Each digit of a prosthetic hand is driven by a small screw spindle. One ring per spindle guides its neck and sets how far it can move endways.

- Spindle neck: 3.98 mm in diameter. In the thumb it passes right through; in the other digits it bears on only the first 1.8 mm.
- Housing: aluminium, with an M10 × 0.75 thread on the spindle's axis.
- End float: 0.05 mm, set at assembly from the open end and then kept.
- In four digits the spindle's 8 mm steel collar rubs on the ring when the digit opens.
- In the thumb a 9 mm ball thrust bearing pushes on it with up to 180 N.
- Side load from the neck: design for 40 N.
- Room along the axis: 2.6 mm.
- Speed up to 1,100 rpm, in short runs, greased.
- Five per hand make 1,000 a year.

A threaded ring does both jobs: it is the bearing, and turning it sets the float. With a 0.75 mm pitch, 0.05 mm is a turn of 24°, easy to judge by hand. Locking compound then keeps the setting.

Steel runs on it both at the neck and at the collar, so it is phosphor bronze. The bore is 4.03 mm, which gives 0.05 mm of running play. On the shortest contact, 1.8 mm, 40 N of side load presses with 40 / (4 × 1.8) = 5.6 MPa.

Thread, bore and thrust face are turned in one set-up, so the face stands square to the spindle. A slot for a screwdriver would be blocked by the thumb's neck. Two 1 mm holes, 6.6 mm apart, take a pin spanner instead; they are 1.6 mm deep and do not break through the thrust face.

CAD program (CadQuery, mm):

```python
"""Thrust ring. A lead screw's journal bearing, screwed in to set its end float."""

import cadquery as cq

RUNNING = 0.03
SCREW_D = 4
RING_D = 10
RING_L = 2.5


def drill(d, depth):
    """A drill with its point down, its mouth at the origin."""
    return (
        cq.Workplane("XZ")
        .polyline([(0, 0.5), (d / 2, 0.5), (d / 2, 0.3 * d - depth), (0, -depth)])
        .close()
        .revolve(360, (0, 0), (0, 1))
    )


RING_HOLES = [(x, 0, RING_L) for x in (-3.3, 3.3)]  # for a pin spanner


def make_ring(bore, outside, length):
    return cq.Workplane("XY").circle(outside / 2).circle(bore / 2).extrude(length)


result = make_ring(SCREW_D + RUNNING, RING_D, RING_L)
for at in RING_HOLES:
    result = result.cut(drill(1, 1.6).translate(at))
```
